- Middle of a 600 V motor soft starter's case: closes the power section, carries two boards, holds eleven leads. 20,000 a year.
- From the case's centre on the cabinet plate: x across, y up, z forward, mm.
- Base rim: z 67, 90 x 215, rebated to 87.4 x 200.2, 2.7 deep. Bosses at (±15, ±89), z 81, take 3.9 mm screws.
- Terminal housings 83.2 wide fill y ±83.5 to ±106.5, z 74.5 to 129.5; their 2 mm webs lie on the bosses.
- Live clamp screws at x 0 and ±30, y ±93.5, must stop at z 137. A 4 mm key reaches them, a 12 mm finger never.
- Press back sinks (front z 63.5, y ±55) and fans (z 53.5, y −77 to −57), both reaching x ±41.
- Live bars, 12 wide, run out to both ends at x 0 and ±30, z 93.5 to 96.5; the leads of fans and thermistor pass between them. Keep the current transformers on the outer two (x ±18.5 to ±41.5, y 61.3 to 83.3, z 76 to 114) from sliding down.
- Boards: z 130 at (±37.5, ±51); z 153 at (±37.5, ±60).
- Cover: z 142.5; hooks at (±38.5, ±85) catch at z 133.5, freed from the sides.

At 20,000 a year a mould pays, and one moulding in PA6-GF30 V0 can be wall, insulator and bracket together. The side walls are mostly 2.5 mm. Both ends are open up to z 129.7, so the terminal housings slide in.

Over each clamp screw a 9 mm tube reaches back to z 137 and stops the screw 5.5 mm behind the deck. Its 5 mm hole passes a 4 mm key, 4.6 mm over the corners, but no finger.

The four long case screws run between live poles, so each has a moulded sleeve. The sleeves end at z 83 and clamp the terminal housings' webs on the base's bosses.

Ribs end in small ridges that would reach 0.3 mm into sinks and fans. The screws crush them, which takes up tolerances.

Each cover hook enters a closed well. Walls about 1.2 mm thick part it from the clamps, so a screwdriver in the side window meets only the hook. Keyhole clips hold the leads.

The model, in FreeCAD:

```python
"""Middle housing."""

import math

import FreeCAD as App
import Part
from FreeCAD import Vector

WIDTH = 90
HEIGHT = 245
WALL, DRAFT, PLAY = 2.5, 0.5, 0.2
SEAM_Z = 67
DECK_Z = 142.5
POLE_PITCH = 30
POLES_X = (-POLE_PITCH, 0, POLE_PITCH)
TUB_L = 215
TUB_ROOM = (WIDTH - 2 * WALL, TUB_L - 2 * WALL)
LIP, LIP_H = (1.1, 200), 2.5  # locates the middle housing
TIE_X, TIE_Y, TIE_SEAT_Z, TIE_BOSS_Z = POLE_PITCH / 2, 89, 139.5, 81  # the four long screws
SINK_H = 50
SINK_Z = 63.5
FAN = 40
FAN_Y = -67.2
SADDLE_Z = SINK_Z - SINK_H
SENSOR_X = 10.5
RIDGE, RIDGE_H, CRUSH = (3.4, 1.2), 1, 0.3  # crush ridges that press sinks and fans on their saddles
MODULE_H = 30
BAR_Z = SINK_Z + MODULE_H
CLAMP_Y = 93.5
BLOCK_OUT_Y = 106.5
BLOCK_BACK_Z = 74.5
BLOCK_FRONT_Z = 129.5
CHANNEL_W = 8.6
WEB_T = 2
MIDDLE_L, SILL_Z, CHEEK_Z, CHEEK_R, NOSE_L, NOSE_DROP, DECK_R = 207, 71.5, 83, 3, 7, 1.8, 1.8
MIDDLE_ROOM, OPENING, CATCH_Z = (WIDTH - 2 * WALL, MIDDLE_L - 4), (84.8, 168), 133.5
CLAMP_SPOTS = [(x, y) for x in POLES_X for y in (-CLAMP_Y, CLAMP_Y)]
SCREW_RIM_D, SCREW_RIM_Z = 9, 137
TOOL_HOLE, TOOL_MOUTH, TEE_Y = 5, 6.4, 98
RELEASE_WINDOW, RELEASE_Y, RELEASE_Z = (2.4, 9.5), 86.1, 132
SEAL_EYE, SEAL_SLOT, SEAL_EYE_Z, STEP, STEP_X = (8, 4.4), (5.4, 1.2), (132, 138.5), (21, 7), 17.5
POST_X, POST_D, FIRING_POST_Y, CONTROL_POST_Y = 37.5, 7, 51, 60
FIRING_Z = 130
GATE_NOTCH_Y = -39
CONTROL_Z = 153
COIL_PLUG_X = 3
CLIP, CLIP_H, CLIP_ROOT, CLIP_MOUTH, CLIP_LEAD_IN, SLEEVE_BORE, PAIR_BORE = 6, 4, 1.5, 1.6, 3.6, 2.5, 2.3
CLIP_Y, CLIP_PITCH, CT_CLIP_X, GATE_CLIP_X = 80, 4.5, 27, 40
ARM_Y, ARM_Z, ARM_T, ARM_DRAFT, ARM_CLIP_Y, FAN_CLIP_X = 81.5, BAR_Z + CLIP_H, 2.2, 3, 75, SENSOR_X + CLIP_PITCH
ARMS = ((-FAN_CLIP_X, CLIP + 4), (FAN_CLIP_X - CLIP_PITCH / 2, CLIP + CLIP_PITCH + 4))  # middle and width at the root
RIM_L = 170.6
HOOK_X = 38.5
HOOK_W = 5.5
HOOK_SPAN = 170.4
WELL, WELL_WALL, WELL_Z = (HOOK_W + 1.1, 2.8), 1.2, 130.7  # a closed well in the middle housing for each hook
WELL_Y = (HOOK_SPAN - WELL[1]) / 2
CENTRE = ((0, 0),)
END = App.Placement(Vector(), App.Rotation(Vector(1, 0, 0), 90))  # sketches on the ends: X across, Y depth; offsets count toward -y, the motor end
SIDE = App.Placement(Vector(), App.Rotation(Vector(1, 1, 1), 120))  # sketches on the sides: X along, Y depth


def corners(x, y):
    return [(i * x, j * y) for i in (-1, 1) for j in (-1, 1)]


def pair(x, y):
    return [(-x, y), (x, y)]


def ways(middle, count, pitch):
    return [middle + (k - (count - 1) / 2) * pitch for k in range(count)]


def pad(start, end, size, spots=CENTRE, taper=DRAFT, plane=App.Placement(), seam=(0, -1)):
    """Solids on a rectangle or a diameter at each spot, from level start to level end, narrowing by taper.

    seam is the side of a round one where its seam lies, counted outward from the middle of the part.
    """
    height = abs(end - start)
    inset = height * math.tan(math.radians(taper))
    way = App.Rotation(Vector(1, 0, 0), 180 if end < start else 0)
    flat = isinstance(size, tuple)
    if flat:
        x, y = size[0] / 2, size[1] / 2
        feature = Part.makeWedge(-x, 0, -y, inset - y, inset - x, x, height, y, y - inset, x - inset)
        way = way * App.Rotation(Vector(1, 0, 0), 90)  # a wedge narrows along its Y
    else:
        feature = Part.makeCone(size / 2, size / 2 - inset, height)
    features = []
    for x, y in spots:
        turn = 0
        if not flat:
            turn = math.degrees(math.atan2(seam[1] * math.copysign(1, y), seam[0] * math.copysign(1, x)))
        place = App.Placement(Vector(x, y, start), App.Rotation(Vector(0, 0, 1), turn) * way)
        features.append(feature.transformed((plane * place).toMatrix()))
    return features


def release_tunnels(side):
    size = (RELEASE_WINDOW[0], CATCH_Z - WELL_Z)
    return side * WIDTH / 2, side * (HOOK_X - WELL[0] / 2), size, pair(RELEASE_Y, (CATCH_Z + WELL_Z) / 2)


def lead_clips(start, end, spots, angle, bore=SLEEVE_BORE, root=CLIP_ROOT):
    """Keyhole clips between two levels: a lead is squeezed in sideways through the mouth. root lengthens the back."""
    clip = pad(start, end, (CLIP, CLIP + root), [(0, root / 2)])[0]
    clip = clip.cut(pad(end, start, bore))
    clip = clip.cut(pad(end, start, (CLIP_MOUTH, CLIP), [(0, -CLIP / 2)]))
    clip = clip.cut(pad(end, start, CLIP_LEAD_IN, [(0, -(CLIP + CLIP_MOUTH) / 2)]))
    turn = App.Rotation(Vector(0, 0, 1), angle)
    return [clip.transformed(App.Placement(Vector(x, y, 0), turn).toMatrix()) for x, y in spots]


ARM_RELIEFS = [(FIRING_Z, ARM_Z, (width + 4, 14), [(x, ARM_T + 7 - ARM_Y)], ARM_DRAFT) for x, width in ARMS]  # the room in front of each arm's clips

end_y, under_deck, lintel_z, ties = MIDDLE_L / 2, DECK_Z - WALL, BLOCK_FRONT_Z + PLAY, corners(TIE_X, TIE_Y)
housing = pad(SEAM_Z, DECK_Z, (WIDTH, MIDDLE_L))[0]

# the decks curve away at both ends
nose_r = (NOSE_L**2 + NOSE_DROP**2) / (2 * NOSE_DROP)
half_bend = math.atan2(NOSE_DROP, NOSE_L)
nose_start = Vector(-WIDTH, end_y - NOSE_L, DECK_Z)
nose_middle = nose_start + Vector(0, nose_r * math.sin(half_bend), -nose_r * (1 - math.cos(half_bend)))
nose_end = Vector(-WIDTH, end_y, DECK_Z - NOSE_DROP)
nose = Part.Arc(nose_start, nose_middle, nose_end).toShape()
above = Part.makePolygon([
    nose_end,
    Vector(-WIDTH, end_y, DECK_Z + 1),
    Vector(-WIDTH, end_y - NOSE_L, DECK_Z + 1),
    nose_start,
])
off_cut = Part.Face(Part.Wire([nose] + above.Edges)).extrude(Vector(2 * WIDTH, 0, 0))
housing = housing.cut([off_cut, off_cut.mirror(Vector(), Vector(0, 1, 0))]).removeSplitter()
housing = housing.makeFillet(DECK_R, [
    e for e in housing.Edges if e.CenterOfMass.z > under_deck and abs(e.CenterOfMass.x) > POST_X
])
housing = housing.fuse(pad(SEAM_Z, DECK_Z, (WIDTH, RIM_L))).removeSplitter()
housing = housing.fuse(pad(SEAM_Z, CHEEK_Z, (WIDTH, TUB_L))).removeSplitter()
housing = housing.makeFillet(CHEEK_R, [
    e for e in housing.Edges
    if e.CenterOfMass.z > SILL_Z and abs(e.CenterOfMass.y) > BLOCK_OUT_Y and abs(e.CenterOfMass.x) < 1
])
housing = housing.cut(pad(SEAM_Z, under_deck, MIDDLE_ROOM))
housing = housing.cut(pad(SEAM_Z, lintel_z, (WIDTH - 2 * WALL, HEIGHT))).removeSplitter()
housing = housing.fuse(pad(SEAM_Z, SEAM_Z - LIP_H, LIP, pair((TUB_ROOM[0] + LIP[0]) / 2, 0))).removeSplitter()

# Sills with ledges for the terminal housings, and forked lugs that guide phase barriers
housing = housing.fuse(pad(SEAM_Z, SILL_Z, (WIDTH, TUB_L))).removeSplitter()
housing = housing.fuse(pad(SILL_Z, BLOCK_BACK_Z, (14, WALL), corners(TIE_X, TUB_ROOM[1] / 2))).removeSplitter()
housing = housing.fuse(pad(SILL_Z, BLOCK_BACK_Z + 4, (5.4, 3), corners(TIE_X, TUB_L / 2 - 1.8))).removeSplitter()
housing = housing.cut(pad(BLOCK_BACK_Z + 4, BLOCK_BACK_Z + 1.5, (1.6, 4), corners(TIE_X, TUB_L / 2 - 1.8)))
housing = housing.cut(pad(SEAM_Z, CHEEK_Z, TUB_ROOM)).removeSplitter()
for side in (-1, 1):
    # Sealing eye and the steps beside it
    housing = housing.fuse(pad(*SEAL_EYE_Z, SEAL_EYE, [(0, side * (end_y - 0.5))]))
    housing = housing.cut(pad(*SEAL_EYE_Z[::-1], SEAL_SLOT, [(0, side * (end_y + 0.1))]))
    housing = housing.cut(pad(-side * end_y, -side * (end_y - 1.1), STEP, pair(STEP_X, lintel_z), plane=END))
    # Skirt between the clamps and the boards
    housing = housing.fuse(pad(under_deck, FIRING_Z, (WIDTH - 4, 2.2), [(0, side * (OPENING[1] / 2 + 0.8))]))
    housing = housing.removeSplitter()

# Key holes in tubes that keep the live clamp screws 5.5 behind the deck; T-slots for phase barriers
housing = housing.fuse(pad(under_deck, SCREW_RIM_Z, SCREW_RIM_D, CLAMP_SPOTS)).removeSplitter()
housing = housing.cut(pad(DECK_Z, SCREW_RIM_Z, TOOL_HOLE, CLAMP_SPOTS))
housing = housing.cut(pad(DECK_Z, DECK_Z - 1.2, TOOL_MOUTH, CLAMP_SPOTS))
housing = housing.cut(pad(DECK_Z, under_deck, (4.5, 1.6), corners(TIE_X, TEE_Y)))
housing = housing.cut(pad(DECK_Z, under_deck, (1.3, end_y - TEE_Y), corners(TIE_X, (end_y + TEE_Y) / 2)))
housing = housing.removeSplitter()

# Sleeves that insulate the long screws from the poles
housing = housing.fuse(pad(under_deck, TIE_SEAT_Z - WALL, 11, ties)).removeSplitter()
housing = housing.fuse(pad(TIE_SEAT_Z - WALL, TIE_BOSS_Z + WEB_T, CHANNEL_W - 2 * PLAY, ties)).removeSplitter()
housing = housing.cut(pad(DECK_Z, TIE_SEAT_Z, 7.9, ties))
housing = housing.cut(pad(TIE_SEAT_Z, TIE_BOSS_Z, 5.1, ties))

# The front opening
housing = housing.cut(pad(DECK_Z, FIRING_Z, OPENING)).removeSplitter()

# Each release window leads to a hook's barb, in a well that is walled off from the clamps
well_w = WELL[0] + 2 * WELL_WALL
housing = housing.fuse(pad(lintel_z, under_deck, (well_w, WELL[1] + WELL_WALL), corners(HOOK_X, WELL_Y - WELL_WALL / 2)))
housing = housing.removeSplitter()
housing = housing.fuse(pad(under_deck, lintel_z, (well_w, RELEASE_WINDOW[0] + 2 * WELL_WALL), corners(HOOK_X, RELEASE_Y)))
housing = housing.removeSplitter()
housing = housing.cut(pad(DECK_Z, WELL_Z, WELL, corners(HOOK_X, WELL_Y)))
for side in (-1, 1):
    housing = housing.cut(pad(side * WIDTH / 2, side * (WIDTH / 2 - 1.8), RELEASE_WINDOW, pair(RELEASE_Y, RELEASE_Z), plane=SIDE))
    housing = housing.cut(pad(*release_tunnels(side), plane=SIDE))
housing = housing.removeSplitter()

# Ribs whose ridges the long screws crush on heat sinks and fans
rib_x = WIDTH / 2 - 4.7
for y, top in ((FIRING_POST_Y, SINK_Z), (-FIRING_POST_Y, SINK_Z), (FAN_Y, SADDLE_Z + FAN)):
    housing = housing.fuse(pad(FIRING_Z, SEAM_Z, (6.4, 2.6), pair(rib_x, y)))
    housing = housing.fuse(pad(SEAM_Z, top - CRUSH + RIDGE_H, (4.5, 1.5), pair(rib_x - 0.4, y)))
    housing = housing.fuse(pad(top - CRUSH + RIDGE_H, top - CRUSH, RIDGE, pair(rib_x - 0.8, y), taper=25))
    housing = housing.removeSplitter()

# Board posts; the webs of the tall ones also stop the current transformers
low, tall = corners(POST_X, FIRING_POST_Y), corners(POST_X, CONTROL_POST_Y)
housing = housing.fuse(pad(FIRING_Z, FIRING_Z - 11, POST_D, low + tall, seam=(1, 0))).removeSplitter()
for end in (CHEEK_Z, under_deck):
    housing = housing.fuse(pad(FIRING_Z, end, (4, 2.2), corners(POST_X + 4, CONTROL_POST_Y))).removeSplitter()
housing = housing.fuse(pad(FIRING_Z, CONTROL_Z, POST_D, tall, seam=(1, 0))).removeSplitter()
housing = housing.cut(pad(FIRING_Z - 11, CONTROL_Z - 11, 3.4, tall))
housing = housing.cut(pad(FIRING_Z, FIRING_Z - 9, 2.4, low))
housing = housing.cut(pad(CONTROL_Z, CONTROL_Z - 9, 2.4, tall)).removeSplitter()

# Two arms whose clips hold the leads of fans and thermistor where they pass between the live bars
for (x, width), relief in zip(ARMS, ARM_RELIEFS):
    housing = housing.fuse(pad(FIRING_Z, FIRING_Z + CLIP_H, (width, CLIP), [(x, ARM_T - CLIP / 2 - ARM_Y)])).removeSplitter()
    housing = housing.fuse(pad(FIRING_Z, ARM_Z, (width, 2 * CLIP), [(x, CLIP - ARM_Y)], taper=ARM_DRAFT)).removeSplitter()
    housing = housing.cut(pad(*relief)).removeSplitter()
housing = housing.fuse(lead_clips(ARM_Z, BAR_Z, [*pair(FAN_CLIP_X, -ARM_CLIP_Y), (SENSOR_X, -ARM_CLIP_Y)], 180))
housing = housing.removeSplitter()

# Clips that hold the leads of transformers, relays and gates off the firing board's edges
housing = housing.fuse(lead_clips(FIRING_Z, FIRING_Z + CLIP_H, pair(CT_CLIP_X, CLIP_Y), 0)).removeSplitter()
for side, angle in ((1, 0), (-1, 180)):
    housing = housing.fuse(lead_clips(FIRING_Z, FIRING_Z + CLIP_H, [(side * COIL_PLUG_X, side * CLIP_Y)], angle))
    gates = [(side * GATE_CLIP_X, side * y) for y in ways(GATE_NOTCH_Y, 2, CLIP_PITCH)]
    housing = housing.fuse(lead_clips(FIRING_Z, FIRING_Z - WALL, gates, angle - 90, PAIR_BORE, root=0))
    housing = housing.removeSplitter()

result = housing
Part.show(result)
```
